Around the impeller of a pool robot we need a duct that leads about 8 m³/h upward and keeps the 5.6 mm finger probe of IEC 61032 from the blades; it must draw out upward through a 77 mm opening so that the owner can free a jam. Heights are from the deck's top, on the pump axis: the impeller is 55 mm across, from −23 to −3 mm; four ribs on the 49 mm pump tower, 57.9 mm across the ribs at −75 and 57.2 mm at −41, centre the duct; the deck has a 64.4 mm hole and pilots for 2.9 mm screws 20 mm to each side and 29.3 mm forward. A hood rests at +57 mm, with a 2.9 mm screw on the axis and a key 5.6 mm wide just ahead of it. It sees sun and chlorine, and we make 20,000 a year.

One piece can be duct, guard and grille, so that three screws free the impeller: the hood's and the two in the deck. It is a 62 mm tube injection moulded in ASA. Two mould splits form the outside and the slots, and a core the bore.

The bore widens downward by its draft, from 55.6 mm near the top to about 57 mm at the impeller, which leaves 1 mm round the blades. Further down it fits the tower's ribs with about 0.1 mm to spare.

Water enters at the open foot, where about 4.5 mm remain round the tower, and through 28 slots below the blades, each under 5 mm high, so the 5.6 mm probe stays out. The top is a 3 mm honeycomb with cells 10.7 mm across, which puts 62 mm between its upper face and the blades. Its middle cell is a boss for the hood's screw.

A 76.6 mm flange rests on the deck, just small enough for the 77 mm opening. Its two screw notches are open toward the front.

The model, in FreeCAD:

```python
"""Outlet. Built on the pump's axis, with the front toward -y; z = 0 is the floor under the robot, and the deck's top is z = 184."""

import math
import FreeCAD as App
import Part
from FreeCAD import Vector

X, Y, Z = Vector(1, 0, 0), Vector(0, 1, 0), Vector(0, 0, 1)
SIDES = (-1, 1)
DRAFT, RIB_DRAFT = 1.0, 0.6
WALL, SKIN = 3.0, 2.5  # loaded housings; covers
BIG, MID, SMALL = 4.2, 3.5, 2.9
PILOT = {BIG: 3.3, MID: 2.75, SMALL: 2.3}
CLEAR = {BIG: 4.6, MID: 3.9, SMALL: 3.3}
BOSS = {BIG: 9.0, MID: 7.5, SMALL: 6.4}
DECK_Z = 184.0
TUBE_D = 62.0
TUBE_BORE = 55.6
COLLAR_Z = (234.0, 243.0)
GRILLE_D = 53.0
CELL_PITCH = 12.0
COWL_WALL = 2.0
TUBE_TOP = COLLAR_Z[1] - COWL_WALL
TUBE_FOOT = 109.0
TUBE_DRAFT = 0.55
TUBE_FLANGE = 76.6
TUBE_SCREWS = [(s * 20.0, -29.3) for s in SIDES]
SLOT_HIGH, SLOT_PITCH, SLOT_ROWS = 5.0, 7.2, 7


def tan(degrees):
    return math.tan(math.radians(degrees))


def polar(radius, degrees):
    angle = math.radians(degrees)
    return Vector(radius * math.cos(angle), radius * math.sin(angle), 0)


def peg(d, at, way, long, draft=RIB_DRAFT):
    """A round boss, or the pin of a hole: d across at its root, narrowing along its way."""
    return Part.makeCone(d / 2, d / 2 - long * tan(draft), long, at, way)


def pilot(size, at, way, deep):
    """The cored hole in which a screw forms its thread."""
    return peg(PILOT[size] + 0.1, at, way, deep, 0.55)


def rounded_rectangle(wide, high, r, z):
    """A wire centred on the z axis, with corners of radius r."""
    corners = ((1, 1), (-1, 1), (-1, -1), (1, -1))
    arcs = [Part.makeCircle(r, Vector(i * (wide / 2 - r), j * (high / 2 - r), z), Z, 90 * n, 90 * n + 90)
            for n, (i, j) in enumerate(corners)]
    edges = []
    for arc, following in zip(arcs, arcs[1:] + arcs[:1]):
        edges += [arc, Part.makeLine(arc.valueAt(arc.LastParameter), following.valueAt(following.FirstParameter))]
    return Part.Wire(edges)


def block(x, y, z, way, draft, r):
    """A pocket between the limits x, y and z: full size at its root, narrowing along its way, which is square to x."""
    size = Vector(*(abs(b - a) for a, b in (x, y, z)))
    middle = Vector(*(sum(limits) / 2 for limits in (x, y, z)))
    across = way.cross(X)
    long, wide, high = abs(size.dot(way)), size.x, abs(size.dot(across))
    inset = long * tan(draft)
    shape = Part.makeLoft([rounded_rectangle(wide, high, r, 0),
                           rounded_rectangle(wide - 2 * inset, high - 2 * inset, r - inset, long)], True, True)
    shape.Placement = App.Placement(middle - way * (long / 2), App.Rotation(X, across, way, "ZXY"))
    return shape


def about(middle, half):
    return middle - half, middle + half


def tube_bore(z):
    return TUBE_BORE + 2 * (TUBE_TOP - z) * tan(TUBE_DRAFT)


def make_outlet():
    """Centred on the pump's tower and screwed to the deck. Under the hood both screws can be reached, and the tube draws out upward to free the impeller."""
    top, grille = TUBE_TOP, TUBE_TOP - WALL
    profile = [(tube_bore(TUBE_FOOT + 1) / 2, TUBE_FOOT + 1), (tube_bore(TUBE_FOOT) / 2 + 0.6, TUBE_FOOT), (TUBE_D / 2 + 0.6, TUBE_FOOT), (TUBE_D / 2 + 0.3, DECK_Z - 0.05),
               (TUBE_FLANGE / 2, DECK_Z + 0.03), (TUBE_FLANGE / 2, DECK_Z + SKIN - 0.03), (TUBE_D / 2 + 0.2, DECK_Z + SKIN + 0.05),
               (TUBE_D / 2 - 0.2, top), (0, top), (0, grille), (tube_bore(grille) / 2, grille)]
    points = [Vector(x, 0, z) for x, z in profile]
    part = Part.Face(Part.makePolygon(points + points[:1])).revolve(Vector(0, 0, 0), Z, 360)

    # honeycomb, with a boss for the hood in its middle cell
    cells = [polar(CELL_PITCH * i, 30) + polar(CELL_PITCH * j, 90) for i in range(-3, 4) for j in range(-3, 4)]
    corners = [polar((CELL_PITCH / 2 - 0.65) / math.cos(math.radians(30)), 60 * n) for n in range(6)]
    hexagon = Part.Face(Part.makePolygon(corners + corners[:1])).extrude(Z * (top - grille))
    disc = Part.makeCylinder(GRILLE_D / 2 + 0.8, top - grille, Vector(0, 0, grille))
    part = part.cut([hexagon.translated(at + Z * grille).common(disc) for at in cells if 0 < at.Length < TUBE_D / 2 + 1])
    part = part.fuse(peg(BOSS[SMALL] + 0.6, Vector(0, 0, grille), Z * -1, 7)).removeSplitter()
    part = part.cut(pilot(SMALL, Vector(0, 0, top), Z * -1, 8.5))

    # intake slots, too low for the 5.6 child's finger of IEC 61032, and notches for the screws
    part = part.cut([block((s * 1.5, s * 23), (t * 10, t * 36), about(TUBE_FOOT + 5.5 + SLOT_PITCH * row, SLOT_HIGH / 2), Y * -t, DRAFT, 2)
                     for s in SIDES for t in SIDES for row in range(SLOT_ROWS)])
    part = part.cut([block(about(x, CLEAR[SMALL] / 2 + 0.2), (y - 12, y + 1.9), (DECK_Z - 1, DECK_Z + SKIN + 1), Z, 0, 1.7) for x, y in TUBE_SCREWS])
    return part.removeSplitter()


result = make_outlet()
Part.show(result)
```
